This part joins a work table to its slide, and has to reach round a fixed cover strip that runs between them.

Take z = 0 on top of the slide's two carriages, x = 0 on the rail, y = 0 under the table's middle. The carriages have M5 threads at x ±16, y −15.5, 20.5, 62.5 and 98.5. The strip fills x ±57.5 from z 9 to 18, but is hollow below z 14.5 between x ±49.5. The table's underside is at z 26, with M4 screws at x ±64.25, y ±21. From below come a belt hanger, M4 threads at x −29, y 58 and 74, and an end-stop striker, M4 threads at x 29.5, y 25.5 and 42.5. The deck lies at z −2.

Load is 80 N, at worst on one side, at up to 1.2 m/s. We need 400 a year.

The table can only be reached past the strip's edges, so the shape is a flat plate with two upright ears. I mill it from 6061-T6 bar, with ears and holes in one set-up, so that the table's seats are true to the plate.

The plate is 8 mm thick and ends 1 mm below the strip. The ears run from x 59.5 to 69, which leaves 2 mm beside the strip, and rise to z 26 with M4 threads 12 mm deep. With 80 N on one ear, 42 mm outside the carriage, the plate sees 3.4 N m. Over 100 x 8 mm that is about 3 MPa.

Behind y 50 only the rear carriage and the hanger need support, so the plate narrows to a 72 mm tail.

The M5 and M4 cap screws sit on 5 mm of metal. The highest heads end at z 10, inside the strip's hollow. The striker's screws are countersunk.

The model, in FreeCAD:

```python
"""Saddle."""

import math

import FreeCAD as App
import Part
from FreeCAD import Vector

PITCH = {3: 0.5, 4: 0.7, 5: 0.8, 6: 1, 8: 1.25, 10: 1.5}
CLEARANCE = {3: 3.4, 4: 4.5, 5: 5.5, 6: 6.6, 8: 9}
COUNTERBORE = {3: 6.5, 4: 7.5, 5: 9.5, 8: 14}
TAP_DRILL = {3: 2.5, 4: 3.3, 5: 4.2, 6: 5, 8: 6.8, 10: 8.5}
SINK_D = 9  # ISO 10642 M4
SIDES = (-1, 1)
Z = Vector(0, 0, 1)
HOME = 66  # from the motor to the clamp at home
STRIKER_SCREW = 8.5
LONG_TRAVEL = 300
BLOCK = {12: (13, 3, 27, 45.4, 32.4, 20, 20, 3, 3.5), 15: (16, 4, 32, 42.1, 26.7, 20, 25, 3, 4), 20: (30, 4.6, 44, 77.5, 50.5, 36, 32, 5, 6)}
TABLE_Y = -182
TABLE_Z = 168
TABLE_T = 10
GRID_ROW = 14
TABLE_SCREWS = [(x, y) for x in (-64.25, 64.25) for y in (-1.5 * GRID_ROW, 1.5 * GRID_ROW)]
BED_Z = 102
Y_MOTOR_Y = 250
Y_BLOCKS = (2.5, 80.5)
Y_STRIKER = (29.5, 34)
Y_CLAMP = Y_MOTOR_Y - HOME - LONG_TRAVEL - TABLE_Y
SADDLE_Z, SADDLE_T, SADDLE_L, SADDLE_EAR = BED_Z + BLOCK[20][0], 8, 100, (59.5, 69)
SADDLE_SEAT = 5  # under its screws' heads
HANGER_X, HANGER_SCREW = -29, 8


def either(half):
    return -half, half


def four(a, b):
    return [(i * a, j * b) for i in SIDES for j in SIDES]


def both_halves(half):
    return [*half, *[(-p[0], *p[1:]) for p in reversed(half)]]


def outline(corners):
    """A face through corners (u, v) or (u, v, radius)."""
    points = [Vector(p[0], p[1], 0) for p in corners]
    bends = []
    for i, corner in enumerate(corners):
        p = points[i]
        if len(corner) < 3:
            bends.append((p,))
            continue
        radius = corner[2]
        back = (points[i - 1] - p).normalize()
        ahead = (points[(i + 1) % len(points)] - p).normalize()
        half = back.getAngle(ahead) / 2
        start = p + back * (radius / math.tan(half))
        middle = p + (back + ahead).normalize() * (radius / math.sin(half) - radius)
        end = p + ahead * (radius / math.tan(half))
        bends.append((start, middle, end))
    edges = []
    for i, bend in enumerate(bends):
        edges.append(Part.LineSegment(bends[i - 1][-1], bend[0]).toShape())
        if len(bend) == 3:
            edges.append(Part.Arc(*bend).toShape())
    return Part.Face(Part.Wire(edges))


def block(x, y, z):
    return Part.makeBox(abs(x[1] - x[0]), abs(y[1] - y[0]), abs(z[1] - z[0]), Vector(min(x), min(y), min(z)))


def holes(part, points, way, d, depth):
    return part.cut([Part.makeCylinder(d / 2, depth, Vector(*p), way) for p in points])


def lead_in(part, points, way, d, size=0.5):
    return part.cut([Part.makeCone(d / 2 + size, d / 2, size, Vector(*p), way) for p in points])


def tapped(part, points, way, m, depth, blind=False):
    part = holes(part, points, way, m, depth)
    if blind:
        part = holes(part, points, way, TAP_DRILL[m], depth + 3 * PITCH[m])
    return part


def clearance(part, points, way, m, depth, counterbore=0, countersunk=False):
    part = holes(part, points, way, CLEARANCE[m], depth)
    if counterbore:
        part = holes(part, points, way, COUNTERBORE[m], counterbore)
    if countersunk:
        part = lead_in(part, points, way, CLEARANCE[m], (SINK_D - CLEARANCE[m]) / 2)
    return part


def block_holes(size):
    return four(BLOCK[size][5] / 2, BLOCK[size][6] / 2)


SADDLE_SCREWS = [(x, at + y) for at in Y_BLOCKS for y, x in block_holes(20)]
Y_STRIKER_SCREWS = [(Y_STRIKER[0], Y_STRIKER[1] + y, SADDLE_T) for y in either(STRIKER_SCREW)]

inner, outer = SADDLE_EAR
saddle = outline(both_halves([(outer, -SADDLE_L / 2), (outer, SADDLE_L / 2), (36, SADDLE_L / 2, 7), (36, Y_BLOCKS[1] + 26, 4)])).extrude(Z * SADDLE_T)  # the whole plate, with its tail
ears = [block((side * inner, side * outer), either(SADDLE_L / 2), (0, TABLE_Z - TABLE_T - SADDLE_Z)) for side in SIDES]
saddle = saddle.multiFuse(ears).removeSplitter()
saddle = clearance(saddle, [(x, y, SADDLE_T) for x, y in SADDLE_SCREWS], -Z, 5, SADDLE_T, SADDLE_T - SADDLE_SEAT)
saddle = clearance(saddle, [(HANGER_X, Y_CLAMP + y, SADDLE_T) for y in either(HANGER_SCREW)], -Z, 4, SADDLE_T, SADDLE_T - SADDLE_SEAT)
saddle = clearance(saddle, Y_STRIKER_SCREWS, -Z, 4, SADDLE_T, countersunk=True)
saddle = tapped(saddle, [(x, y, TABLE_Z - TABLE_T - SADDLE_Z) for x, y in TABLE_SCREWS], -Z, 4, 12, blind=True)

result = saddle
Part.show(result)
```
